A breaker shows "open" or "closed" by a flag on a long lever of 2.28 mm sheet, which the contacts swing by 6.9°, and this part is the lever's bearing. It turns on a fixed steel pin, 6.03 mm in diameter, that stands out from a side plate with 14.6 mm free between the plate and its 11 mm head; the lever has a 9 mm hole, and its inner face must run 9.2 mm from the plate. The flag sits 143 mm from the pin and may wander at most 3 mm sideways before its edge shows in the window. Forces are small, the place is dry and indoors, and 400 are made each year.

Sideways wander of the flag sets the length of this bearing. The bore is 6.1 mm, 0.07 mm over the pin. If the sheet lever ran on the pin by itself, it could tilt by 0.07/2.28, and the flag would move 143 × 0.07/2.28 = 4.4 mm, past the 3 mm allowed. A hub 14 mm long cuts that to 143 × 0.07/14 = 0.7 mm. It also leaves 0.6 mm of end play under the pin's head.

The first 8.9 mm is 12.5 mm in diameter. Its shoulder holds the lever at the required distance from the plate, with 0.3 mm of the end play on that side.

The rest is 9.06 mm in diameter, a press fit in the lever's 9 mm hole, so no screw or weld is needed. The press squeezes the 1.5 mm wall there and closes the bore by about 0.05 mm. That would leave only some 0.02 mm on the pin, which tolerances can use up, so the bore is reamed to 6.1 mm again once the hub is in the lever, before the two go on the pin. This restores the 0.07 mm over the hub's whole length.

The hub is turned from brass, which machines easily and runs well on a steel pin under such a light load.

The model, in FreeCAD:

```python
"""Flag hub. A long bearing, which holds the lever upright and clear of the plate."""

import FreeCAD as App
import Part
from FreeCAD import Vector

PLATE_3 = 4.76
RUN, TIGHT, PLAY = 0.05, 0.03, 0.3  # off a running shaft, onto a pressed pin, beside a lever
MECH_IN = 44
MECH_T = PLATE_3
MECH_OUT = MECH_IN + MECH_T
POST_D = 6
FLAG_X = -58
FLAG_HUB = (12.5, 14)
FLAG_HUB_SEAT = 9

lead = 0.4
shoulder = -FLAG_X - MECH_OUT - PLAY

hub = Part.makeCylinder(FLAG_HUB[0] / 2, shoulder)
seat = Part.makeCylinder(FLAG_HUB_SEAT / 2 + TIGHT, FLAG_HUB[1] - shoulder, Vector(0, 0, shoulder))
hub = hub.fuse(seat).removeSplitter()

# both ends chamfered
ends = [e for e in hub.Edges
        if abs(e.CenterOfMass.z) < 1e-4 or abs(e.CenterOfMass.z - FLAG_HUB[1]) < 1e-4]
hub = hub.makeChamfer(lead, ends)

# the press into the lever closes the bore, so it is reamed to this size again afterwards
hub = hub.cut(Part.makeCylinder(POST_D / 2 + RUN, FLAG_HUB[1] + 2, Vector(0, 0, -1)))

result = hub
Part.show(result)
```
